Two side plates of a tracked robot stand either side of its box. This part joins them on the hinge axis of a brush head.
- Inner faces of the plates: 482 mm apart, each with a 9 mm hole on the axis.
- At each end an M6 screw comes through the plate and reaches 10.6 mm past its inner face. It clamps the plate against this part with 6 kN.
- A hinged arm outside each plate pulls across the axis with up to 400 N, 11 mm from the plate's inner face.
- On the way it passes two box walls in 15 mm holes, which must also hold a rubber grommet.
- Outdoors, with wash water. Keep it light.
- 600 a year.

The end faces decide the diameter. The plate's hole is 9 mm, and a 12 mm bar with 0.5 mm chamfers leaves a ring from 9 to 11 mm, or 31 mm². Under 6 kN that is 190 MPa, below the 275 MPa yield of 6061-T6. An 11 mm bar would leave 15 mm² and 400 MPa. The same ring stays shut up to about 14 N m, and the arm's pull makes 400 × 0.011 = 4.4 N m. In the 15 mm wall holes, 12 mm leaves 1.5 mm all round for the grommet.

In aluminium the rod weighs about 150 g; steel would be near 430 g. It is bright bar, faced to 482 mm and tapped M6 at both ends. The full thread is 14 mm deep, so the screw can't bottom before it clamps. Anodising protects it from the wash water.

The part in FreeCAD (millimetres):

```python
"""Cross rod."""

import FreeCAD as App
import Part
from FreeCAD import Vector

PITCH = {3: 0.5, 4: 0.7, 5: 0.8, 6: 1, 8: 1.25}
EDGE = 0.5  # lead-in on turned pieces
ROD_D = 12
SIDE_IN = 241
AXLE_TAP = 14

DOWN = Vector(0, 0, -1)


def drill_depth(size, depth):
    return round(depth + 3 * PITCH[size], 1)


def drilled(d, depth):
    """A blind hole with the drill's point, from the origin toward -z."""
    hole = Part.makeCylinder(d / 2, depth, Vector(0, 0, 0), DOWN)
    point = Part.makeCone(d / 2, 0, 0.3 * d, Vector(0, 0, -depth), DOWN)
    return hole.fuse(point)


def tapped(size, depth):
    hole = drilled(size - PITCH[size], drill_depth(size, depth))
    thread = Part.makeCylinder(size / 2, depth, Vector(0, 0, 0), DOWN)
    return hole.fuse(thread).removeSplitter()


d = ROD_D
length = 2 * SIDE_IN
size = 6
depth = AXLE_TAP

bar = Part.makeCylinder(d / 2, length)
bar = bar.makeChamfer(EDGE, [e for e in bar.Edges if isinstance(e.Curve, Part.Circle)])

tap = tapped(size, depth)
bar = bar.cut(tap.rotated(Vector(0, 0, 0), Vector(1, 0, 0), 180))
bar = bar.cut(tap.translated(Vector(0, 0, length)))

result = bar
Part.show(result)
```
